Twice in every cycle a turning flange is brought to rest by this part meeting a fixed screw. Datum: the flange's underside, z toward the tool.
- Flange: steel, 7.5 mm thick, hole 14 H7 at 23.5 mm from the axis, with a 0.7 mm chamfer at the tool face. Nothing may stand above that face.
- Groove in the housing below: 7 mm wide, floor at z −9.6. The part sweeps through it without touching.
- Stop screws: M6, flat points, axis at z −7.
- Steady load: 2.1 N m from the air, or 89 N at the screw.
- Worst blow, with the cushioning out of action: estimated at 2.8 kN.
- Repeated blows must not drive it down into the groove.
- 600 a year, dry.

The blow sizes this pin; the steady load hardly matters. A 6 mm nose fits the groove with 0.5 mm each side, and at 9 mm long it clears the floor by 0.6. Just below its root fillet the blow bends it to 2800 × 6.2 / 21.2 = 820 MPa. That calls for 42CrMo4 hardened to about 48 HRC and a 0.8 mm fillet where nose meets shank. The steady 89 N gives only 26 MPa.

A 6 mm pin pressed straight into the flange would bruise its hole. The shank is therefore 14 mm, ground 0.03 over size for a press fit, and spreads the blow over the full thickness. A small countersunk head seats in the hole's chamfer, so the pin can't work downward, and it ends 0.1 mm below the tool face.

It is turned and parted off bar, hardened, ground on the shank and blackened. The 2.8 kN still has to be proved by test.

The part in CadQuery (millimetres):

```python
"""Stop pin."""

import cadquery as cq

SMALL_EDGE = 0.2
PIN_D, PIN_NOSE, PIN_EDGE, PIN_FILLET = 6, 9, 0.5, 0.8  # its nose
PIN_SHANK_D, PIN_PRESS, PIN_HEAD, PIN_SUNK = 14, 0.03, 0.7, 0.1  # its shank (s6 in H7) and countersunk head in the flange
FLANGE_T = 7.5


def turned(*outline):
    """A solid of revolution about z, from (radius, z) corners."""
    return cq.Workplane("XZ").polyline(outline).close().revolve(360, (0, 0), (0, 1))


def stop_pin_outline(stock=0.0):
    """(radius, z) from the nose's tip to the head, with grinding stock on the shank; z = 0 is the flange's underside."""
    shank, top, head = (PIN_SHANK_D + PIN_PRESS) / 2 + stock, FLANGE_T - PIN_SUNK, PIN_SHANK_D / 2 + PIN_HEAD - PIN_SUNK
    return [(PIN_D / 2 - PIN_EDGE, -PIN_NOSE), (PIN_D / 2, PIN_EDGE - PIN_NOSE), (PIN_D / 2, 0), (shank - stock - SMALL_EDGE, 0), (shank, 2 * SMALL_EDGE + 2 * stock),
            (shank, top - (head - shank)), (head - SMALL_EDGE, top - SMALL_EDGE), (head - SMALL_EDGE, top)]


# The thick shank spreads a hard blow in the flange, and the head keeps the pin from working down into the groove
pin = (
    turned((0, -PIN_NOSE), *stop_pin_outline(), (0, FLANGE_T - PIN_SUNK))
    .edges(cq.selectors.BoxSelector((-PIN_D, -PIN_D, -0.1), (PIN_D, PIN_D, 0.1), boundingbox=True))
    .fillet(PIN_FILLET)
)

result = pin
```
